Design the plug that closes the back of a small air cylinder and brings in the air that pushes the piston out.

All positions run from the tube's end face.
- Tube: 33.34 mm outside, 31.75 mm bore, 0.79 mm wall of ductile stainless steel. Before rolling, the bore widens to 32.65 mm over the last 1.2 mm to its end, to lead the O-ring in.
- The piston comes to 7.3 mm inside the tube; the plug must stay clear of it.
- Outside the tube there is 15 mm of length, and no more than the tube's diameter.
- Air line: 1/8 NPT fitting on the cylinder's axis, from behind. It is wrench tight about 7.5 mm deep.
- Tightening the fitting must not twist the tube's joint, so a 1 in spanner has to hold the plug.
- Seal: O-ring 29 x 1.5 mm.
- 6.9 bar, which pushes the plug out with 546 N. The joint is never opened.
- Yearly need: 500.

A taper port needs depth, and the piston limits how far the plug can go in. I let 6 mm enter the tube, 1.3 mm short of the piston, and keep 7.6 mm outside. Together, 13.6 mm holds ten turns of thread, 9.4 mm, with a fitting tight at 7.5 mm. The hole runs straight on into the chamber.

The plug is turned from 6061-T6 and its port threaded on the lathe.

A joint that is never opened can be rolled. The spigot has a groove 0.7 mm deep next to the shoulder, and the thin tube is pressed into it to hold the 546 N. The O-ring sits further in, on the round part of the bore. Its groove, 29.45 mm across, leaves 1.15 mm for the 1.5 mm cord, a squeeze of 23%. Two flats, 25.4 mm across and 4.8 mm long, are milled on the outer end for the spanner.

The part in FreeCAD (millimetres):

```python
"""Rear head. The outer end is at z = 0."""

from math import cos, radians
import FreeCAD as App
import Part
from FreeCAD import Vector

INCH = 25.4
EDGE = 0.3  # broken edge
LEAD = 0.4  # chamfer round the outer end
NPT_PITCH, NPT_TAPER, NPT_GAUGE_D = INCH / 27, 1 / 16, 0.3736 * INCH  # the taper is on the diameter; pitch diameter E1
NPT_HEIGHT = (cos(radians(30)) - 2 * 0.094) * NPT_PITCH  # crest and root truncated to suit both standards
NPT_TURNS, NPT_DRILL = 10, 8.2  # a fitting is hand tight at a depth of 4.7 and wrench tight at 7.5
NPT_GAUGE_DEPTH = EDGE + NPT_HEIGHT / 2  # the first thread, where the pitch cone meets the mouth's chamfer
NPT_MAJOR, NPT_MINOR = (NPT_GAUGE_D + NPT_TAPER * NPT_GAUGE_DEPTH + s * NPT_HEIGHT for s in (1, -1))  # at the mouth
NPT_L, NPT_CONE_L = NPT_TURNS * NPT_PITCH, (NPT_MINOR - NPT_DRILL) / NPT_TAPER
TUBE_D = 21 / 16 * INCH
TUBE_WALL = INCH / 32  # drawn cylinder tube, polished inside as sold
BORE = TUBE_D - 2 * TUBE_WALL
REAR_HEAD_L = 0.30 * INCH
ROLL_DEPTH, ROLL_FLAT = 0.7, 1.5  # the groove that each end of the tube is rolled into
ORING_GROOVE_D, ORING_GROOVE_W = BORE - 2.3, 2  # squeezes the cord by 23%
SPIGOT_D, SPIGOT_LAND = BORE - 0.05, 0.9  # a land lies on each side of the O-ring
ORING_Z = ROLL_FLAT + ROLL_DEPTH + SPIGOT_LAND  # where its groove begins, from the head's shoulder
SPIGOT_L = ORING_Z + ORING_GROOVE_W + SPIGOT_LAND
REAR_AF, REAR_FLAT_L = INCH, 0.19 * INCH


def half_section(*points):
    """The face that a round piece is revolved from; points are (diameter, z)."""
    corners = [Vector(d / 2, 0, z) for d, z in points]
    return Part.Face(Part.makePolygon(corners + corners[:1]))


def wrench_flats(across, z, length):
    """The two boxes that cut flats facing +X and -X, from z upward."""
    return [Part.makeBox(across, 2 * across, length, Vector(x, -across, z)) for x in (across / 2, -1.5 * across)]


def spigot(shoulder, way):
    """A head's outline from its shoulder to the end that goes into the tube, which lies toward way: roll groove, then O-ring groove."""
    floor, past = BORE - 2 * ROLL_DEPTH, ORING_Z + ORING_GROOVE_W
    steps = [
        (TUBE_D, 0), (floor, 0), (floor, ROLL_FLAT), (SPIGOT_D, ROLL_FLAT + ROLL_DEPTH),
        (SPIGOT_D, ORING_Z), (ORING_GROOVE_D, ORING_Z), (ORING_GROOVE_D, past), (SPIGOT_D, past),
        (SPIGOT_D, SPIGOT_L - EDGE), (SPIGOT_D - 2 * EDGE, SPIGOT_L)]
    return [(d, shoulder + way * z) for d, z in steps]


def npt_port(depth):
    """A 1/8 NPT port, from z = 0 upward: the taper thread at its major diameter, the rest of its cone, and the drilled way on."""
    return [
        Part.makeCone(NPT_MAJOR / 2, (NPT_MAJOR - NPT_TAPER * NPT_L) / 2, NPT_L),
        Part.makeCone(NPT_MINOR / 2, NPT_DRILL / 2, NPT_CONE_L),
        Part.makeCone(NPT_MAJOR / 2 + EDGE, NPT_MINOR / 2, NPT_HEIGHT + EDGE),
        Part.makeCylinder(NPT_DRILL / 2, depth)]


head = half_section(
    (0, 0), (TUBE_D - 2 * LEAD, 0), (TUBE_D, LEAD), *spigot(REAR_HEAD_L, 1), (0, REAR_HEAD_L + SPIGOT_L)
).revolve(Vector(0, 0, 0), Vector(0, 0, 1), 360)
for tool in npt_port(REAR_HEAD_L + SPIGOT_L) + wrench_flats(REAR_AF, 0, REAR_FLAT_L):
    head = head.cut(tool)

result = head.removeSplitter()
Part.show(result)
```
